This part turns a robot's rack-carrying turntable from a gearbox shaft.

Heights are from the shaft's shoulder.

- Shaft: 16 mm, 24.5 mm long, with a 5 × 5 × 22 mm key and an M6 thread in its end.
- Turntable ring: 128 outside teeth, module 2.5, 20 degrees, from 6 to 31 mm high. Its axis is 182.5 mm from the shaft.
- The turntable's plate passes over at 35 mm, so nothing may stand above 33 mm.
- A guard with a 53 mm bore surrounds the part.
- Torque on the turntable: 190 N m rated, 380 N m peak, reversing, at up to 100 deg/s.
- Grease, some dust.
- 300 a year.

The centre distance sets the tooth count: 2 × 182.5/2.5 − 128 = 18. That is just enough for standard 20 degree teeth without undercut. The tips are 50 mm across and clear the guard by 1.5 mm.

At peak the tooth force is 380/0.16 = 2.4 kN. Over the ring's 25 mm of face the root stress is about 2375/(25 × 2.5 × 0.31) = 120 MPa, so C45 does without hardening. The blank is turned and bored in one holding, so the teeth run true to the shaft, then broached and hobbed.

The pinion is 32 mm long and covers the ring's teeth at both edges. A counterbore, 22 mm across and 7 mm deep, sinks the end screw and its washer below the top face, clear of the turntable.

The keyway leaves 9 mm of steel under the teeth. The key is the tightest spot, at about 200 MPa on its side at peak.

CAD program (build123d, mm):

```python
"""Turn pinion. Keyed to the small reducer's shaft; its screw and washer lie in the counterbore"""

import math
from build123d import *

TURN_MODULE = 2.5
TURN_TEETH = 18
TURN_PINION_W = 32
TURN_SHAFT_D = 16
TURN_SHAFT_L = 25
FLIP = Rot(180, 0, 0)


def polar(r, angle, about=(0, 0)):
    return about[0] + r * math.cos(math.radians(angle)), about[1] + r * math.sin(math.radians(angle))


def gear(module, teeth, backlash=0.1):
    """Involute spur teeth, 20 degrees, with one tooth on +x."""
    pitch = module * teeth / 2
    base, root, tip = pitch * math.cos(math.radians(20)), pitch - 1.25 * module, pitch + module
    involute = lambda r: math.tan(a := math.acos(min(base / r, 1))) - a
    half = lambda r: math.degrees((math.pi * module / 2 - backlash) / (2 * pitch) + involute(pitch) - involute(r))
    foot = max(base, root + 0.3 * module)
    heel = half(foot) + math.degrees(0.25 * module / root)
    edges = []
    for k in range(teeth):
        at = 360 * k / teeth
        for side in (1, -1):
            edges.append(Edge.make_three_point_arc(*(polar(r, at + side * half(r)) for r in (foot, (foot + tip) / 2, tip))))
            knee = polar(root + 0.3 * module - 0.1, at + side * half(foot))
            edges.append(Edge.make_line(polar(foot, at + side * half(foot)), knee))
            edges.append(Edge.make_line(knee, polar(root, at + side * heel)))
        edges.append(Edge.make_three_point_arc(*(polar(tip, at + side * half(tip)) for side in (-1, 0, 1))))
        edges.append(Edge.make_line(polar(root, at + heel), polar(root, at + 360 / teeth - heel)))
    face = Face(Wire(edges))
    return face if face.normal_at().Z > 0 else -face


bore = TURN_SHAFT_D / 2
with BuildPart() as pinion:
    extrude(gear(TURN_MODULE, TURN_TEETH), amount=TURN_PINION_W)
    with Locations((0, 0, TURN_PINION_W)):
        CounterBoreHole(bore, 11, TURN_PINION_W - TURN_SHAFT_L)
    with Locations(FLIP):
        CounterSinkHole(bore, bore + 0.5, counter_sink_angle=90)
    Box(bore + 2.3, 5, TURN_PINION_W, align=(Align.MIN, Align.CENTER, Align.MIN), mode=Mode.SUBTRACT)

result = pinion.part
```
